Part of a compound gear in a servo, running on a fixed pin. Heights are from its own lower end.
- The pin is hardened, 2.00 mm across.
- A 1.0 mm thick aluminium wheel is fixed to the lower end and drives it with 0.05 N·m at stall. The wheel's hole can be shaped to suit.
- It drives an aluminium wheel with 49 teeth, module 0.3, 25° pressure angle, profile shift −0.35, 9.0 mm away, with its face from 1.4 to 2.8 mm.
- A brass flange lies just below it and another gear just above. They are 3.25 mm apart, and it must turn freely between them.
- It turns at up to 4,440 rpm, greased, in both directions.
- Quantity: 50,000 a year.

Module and centre distance call for 60 teeth in all, so this pinion has 11. The tooth force is 0.05 / 0.00165 = 30 N, and each tooth works more than four times as often as the wheel's. I use 42CrMo4, turned and hobbed from bar, then hardened and blackened.

A profile shift of +0.35 brings the root circle to 2.76 mm. Over the 2.02 mm bore that leaves 0.37 mm of wall; unshifted teeth would leave 0.27 mm. The bore is reamed before hardening, as it is too small to hone, and has 0.02 mm of play on the pin.

The teeth run the full length. Over the lowest 1.0 mm they are turned down from 4.11 to 3.6 mm, so the wheel keys on them and stops against the full teeth. At 3.15 mm long, the pinion has 0.1 mm of end play.

The part in CadQuery (millimetres):

```python
"""First pinion."""

from math import acos, atan2, cos, pi, radians, sin, tan
import cadquery as cq


class Teeth:
    """Involute spur teeth; thinning is this gear's share of the backlash."""

    def __init__(self, module, count, shift, thinning, pressure=20):
        self.module = module
        self.count = count
        self.shift = shift
        self.thinning = thinning
        self.pressure = pressure

    @property
    def pitch_d(self):
        return self.module * self.count

    @property
    def tip_d(self):
        return round(self.module * (self.count + 2 + 2 * self.shift), 3)

    @property
    def root_d(self):
        return self.module * (self.count - 2.5 + 2 * self.shift)

    @property
    def stub_d(self):
        """A pinion's teeth are turned down to this where they key into its wheel."""
        return self.pitch_d + self.module

    def flank(self, inner_d, outer_d, points):
        """Points up one flank of the tooth that stands on +x; radial below the base circle."""
        alpha = radians(self.pressure)
        base_d = self.pitch_d * cos(alpha)
        half = (self.module * (pi / 2 + 2 * self.shift * tan(alpha)) - self.thinning) / self.pitch_d + tan(alpha) - alpha
        start = max(inner_d, base_d)
        found = []
        for d in [inner_d] * (inner_d < base_d) + [start + (outer_d - start) * k / (points - 1) for k in range(points)]:
            roll = acos(min(base_d / d, 1))
            angle = half - tan(roll) + roll
            found.append((d / 2 * cos(angle), -d / 2 * sin(angle)))
        return found


PINION_1 = Teeth(0.3, 11, 0.35, 0, 25)
PIN_PLAY = 0.02
WHEEL_1_FACE = 1
PINION_1_L = 3.15
PINION_EDGE = 0.1
CENTRE_PIN = (2, 13.8)
CENTRE_BORE = CENTRE_PIN[0] + PIN_PLAY


def toothed(teeth, length):
    """A gear blank, with a tooth on +x and the hob's fillets at its roots."""
    m = teeth.module
    up = teeth.flank(teeth.root_d + m, teeth.tip_d, 3)[-3:]
    down = [(x, -y) for x, y in reversed(up)]
    foot_r = teeth.root_d / 2 - m / 100
    foot_angle = atan2(up[0][1], up[0][0]) - 0.7 * m / teeth.root_d
    foot = (foot_r * cos(foot_angle), foot_r * sin(foot_angle))
    tooth = (
        cq.Workplane("XY")
        .moveTo(teeth.root_d / 2 - m, 0)
        .lineTo(*foot)
        .radiusArc(up[0], 0.6 * m)
        .threePointArc(up[1], up[2])
        .threePointArc((teeth.tip_d / 2, 0), down[0])
        .threePointArc(down[1], down[2])
        .radiusArc((foot[0], -foot[1]), 0.6 * m)
        .close()
        .extrude(length)
        .val()
    )
    ring = cq.Workplane("XY").polarArray(0, 0, 360, teeth.count).eachpoint(lambda loc: tooth.moved(loc))
    return cq.Workplane("XY").circle(teeth.root_d / 2).extrude(length).union(ring)


def turned(profile):
    """A solid of revolution about z, from (radius, height) corners."""
    return cq.Workplane("XZ").polyline(profile).close().revolve(360, (0, 0, 0), (0, 1, 0))


def pinion_profile(teeth, length, stub):
    """A pinion's turned outline from its stub end, as (radius, height)."""
    tip, land = teeth.tip_d / 2, teeth.stub_d / 2
    start = [(land - PINION_EDGE, 0), (land, PINION_EDGE), (land, stub), (tip, stub)] if stub else [(tip - PINION_EDGE, 0), (tip, PINION_EDGE)]
    return [*start, (tip, length - PINION_EDGE), (tip - PINION_EDGE, length)]


teeth = PINION_1
length = PINION_1_L
stub = WHEEL_1_FACE
bore = CENTRE_BORE

beyond = teeth.tip_d
envelope = Teeth(teeth.module, teeth.count, teeth.shift + 0.01, teeth.thinning, teeth.pressure)

result = (
    toothed(teeth, length)
    .cut(turned([(beyond, 0), *pinion_profile(envelope, length, stub), (beyond, length)]))
    .cut(cq.Workplane("XY").circle(bore / 2).extrude(length))
    .edges("%CIRCLE")
    .filter(lambda e: e.IsClosed())
    .chamfer(PINION_EDGE)
)
```
